A robot joint needs an output face that also shields a 7 mm cable bundle from the rotor round it. Take the front of the output gear ring as datum: it has a 34 mm recess 1.5 mm deep, and leads to M2 threads on a 38.5 mm circle. Eight at 45 degrees are for the driven link's screws, and four midway between them, 90 degrees apart, are free. Four 2 mm dowels in the other midway places stand 2.2 mm proud.

The driven link has a 25 H7 bore and must seat flat, ahead of the fixed face, which lies 1.5 mm in front of the datum and is bored 43. Behind the datum come a 12 x 18 x 4 bearing at 2 to 6 mm, a rotor bored 11.7 from 7 to 52 mm at 4,040 rpm, a fixed circuit board bored 11.5 from 54 to 55.6, an encoder part bored 10.03 that starts at 56, and a lip seal for a 10 mm shaft at 61 to 63. Knocks reach 35 N m; 1,500 a year.

I make plate and cable tube one piece. The 34 mm spigot, the bearing seat and the long tube then share one axis from a single chucking, and the tube keeps its gap of about 0.35 mm to the rotor and 0.25 to the board. It is turned from 7075, then milled, and thinly hard anodised because a seal rubs on its end. Spigot and bearing seat are masked; the boss is turned to 24.965 and grows to size with the coat.

The tube is 8 inside and 11 outside, stepping to 10 at 56 mm, which gives the encoder part a shoulder. The bore's front edge has a 0.7 chamfer for the cables.

The plate is 42 across and 2.63 thick, so it stands 1.13 ahead of the fixed face. Four screws hold it before the link is fitted. Their heads lie in pockets 1.5 deep, open to the rim, so a 1.3 mm head stays under the face. The dowels get clearance holes, because the spigot centres the plate. So friction must carry the torque: 35 N m at a radius of 19.25 mm and a friction of 0.15 takes 12.1 kN, or 1.52 kN from each of the link's eight screws. That is three quarters of the proof load of an M2 screw of class 12.9 (2.07 mm² x 970 MPa = 2.0 kN), so the link needs that class, tightened to that pull. With weaker screws a knock turns the link on the plate until its holes meet the screws: the four face screws help to hold only the plate, and the dowels end 0.4 mm under its face, so they can't stop the link.

The part in OpenSCAD (millimetres):

```openscad
/*
Output flange. Plate, pilot boss and cable tube in one piece.

z = 0 is the front of the output gear ring, and z points to the rear.
BODY_L and the sizes that end in _AT count from the fixed face, 1.5 mm ahead of it.
*/

$fn = 96;
eps = 0.01;

BODY_L = 65.5;
OVERALL_L = 68.63;
BORE = 8;
EDGE = 0.3;  // chamfer of outside edges and lead-ins
BREAK = 0.2;  // chamfer of small edges
CLOSE_PLAY = 0.01;  // comes off the spigot and the boss: the middle of h6 or h7
SEAT_GRIP = 0.006;
M2_CLEAR = 2.2;
OUTPUT_PCD = 38.5;
OUTPUT_HOLES = 8;
FACE_SCREWS = 4;
FACE_SCREW_ANGLE = -22.5;
FACE_DOWEL_ANGLE = 22.5;
PLATE_D = 42;
BOSS_D = 25;
BORE_CHAMFER = 0.7;
POCKET_W = 4;
HOLE_SINK_D = 2.4;
BOSS_H = 2;
POCKET_DEPTH = 1.5;
SPLINE_AT = 1.5;
SPLINE_PILOT_D = 34;
SPLINE_RECESS = 1.5;
CAM_AT = 3.5;
REAR_SEAL = [10, 14, 2];
FRONT_BEARING = [12, 18, 4];
BEARING_RING_T = 0.9;
TUBE_D = 11;
TUBE_COAT = 0.025;  // half of the hard coat grows outward on each side
TUBE_END_D = REAR_SEAL[0] - TUBE_COAT;
BOSS_TURNED_D = BOSS_D - CLOSE_PLAY - TUBE_COAT;  // 25 h7 once it is coated
ENCODER_CARRIER_AT = 57.5;
FLANGE_FRONT = BODY_L - OVERALL_L - SPLINE_AT;  // the flange's z = 0 lies on the output gear ring
PLATE_T = -FLANGE_FRONT - BOSS_H;
TUBE_L = BODY_L - SPLINE_AT;
FLANGE_SPIGOT = SPLINE_RECESS - BREAK;
FLANGE_SEAT_END_Z = CAM_AT + FRONT_BEARING[2] - SPLINE_AT;
FLANGE_SEAT_D = FRONT_BEARING[0] + SEAT_GRIP;
FLANGE_SHOULDER_D = FRONT_BEARING[0] + 2 * BEARING_RING_T;
SPLINE_SPIGOT_D = SPLINE_PILOT_D - CLOSE_PLAY;

// corners of the half section as [diameter, z, chamfer]
FLANGE_OUTSIDE = [
    [BOSS_TURNED_D, FLANGE_FRONT, EDGE],
    [BOSS_TURNED_D, -PLATE_T],
    [PLATE_D, -PLATE_T, BREAK],
    [PLATE_D, 0, BREAK],
    [SPLINE_SPIGOT_D, 0],
    [SPLINE_SPIGOT_D, FLANGE_SPIGOT, EDGE],
    [FLANGE_SHOULDER_D, FLANGE_SPIGOT],
    [FLANGE_SHOULDER_D, CAM_AT - SPLINE_AT],
    [FLANGE_SEAT_D, CAM_AT - SPLINE_AT],
    [FLANGE_SEAT_D, FLANGE_SEAT_END_Z],
    [TUBE_D, FLANGE_SEAT_END_Z + 0.9],
    [TUBE_D, ENCODER_CARRIER_AT - SPLINE_AT],
    [TUBE_END_D, ENCODER_CARRIER_AT - SPLINE_AT],
    [TUBE_END_D, TUBE_L - 0.8],
    [TUBE_END_D - 0.6, TUBE_L]
];
FLANGE_INSIDE = [
    [BORE, TUBE_L, EDGE],
    [BORE, FLANGE_FRONT, BORE_CHAMFER]
];

function point(corner) = [corner[0] / 2, corner[1]];

function toward(from, to, distance) = from + distance * (to - from) / norm(to - from);

// The loop's points, with each chamfer's two ends in place of its corner.
function chamfered(loop) = let (n = len(loop)) [
    for (k = [0 : n - 1])
        let (p = point(loop[k]))
        if (len(loop[k]) == 3)
            each [for (other = [loop[(k + n - 1) % n], loop[(k + 1) % n]])
                toward(p, point(other), loop[k][2])]
        else
            p
];

module pattern(pcd, count, start = 0) {
    for (k = [0 : count - 1])
        rotate([0, 0, start + 360 * k / count])
            translate([pcd / 2, 0, 0])
                children();
}

module countersunk_hole() {
    translate([0, 0, -eps]) {
        cylinder(d = M2_CLEAR, h = PLATE_T + 2 * eps);
        cylinder(r1 = HOLE_SINK_D / 2 + eps, r2 = 0, h = HOLE_SINK_D / 2 + eps);
    }
}

module head_pocket() {
    translate([0, 0, -eps])
        linear_extrude(POCKET_DEPTH + eps)
            hull() {
                circle(d = POCKET_W);
                translate([POCKET_W, 0]) circle(d = POCKET_W);
            }
}

difference() {
    rotate_extrude()
        polygon(chamfered(concat(FLANGE_OUTSIDE, FLANGE_INSIDE)));

    translate([0, 0, -PLATE_T]) {
        pattern(OUTPUT_PCD, OUTPUT_HOLES) countersunk_hole();
        pattern(OUTPUT_PCD, FACE_SCREWS, FACE_SCREW_ANGLE) countersunk_hole();
        pattern(OUTPUT_PCD, FACE_SCREWS, FACE_DOWEL_ANGLE) countersunk_hole();

        // pockets for the screws' heads, open to the rim
        pattern(OUTPUT_PCD, FACE_SCREWS, FACE_SCREW_ANGLE) head_pocket();
    }
}
```
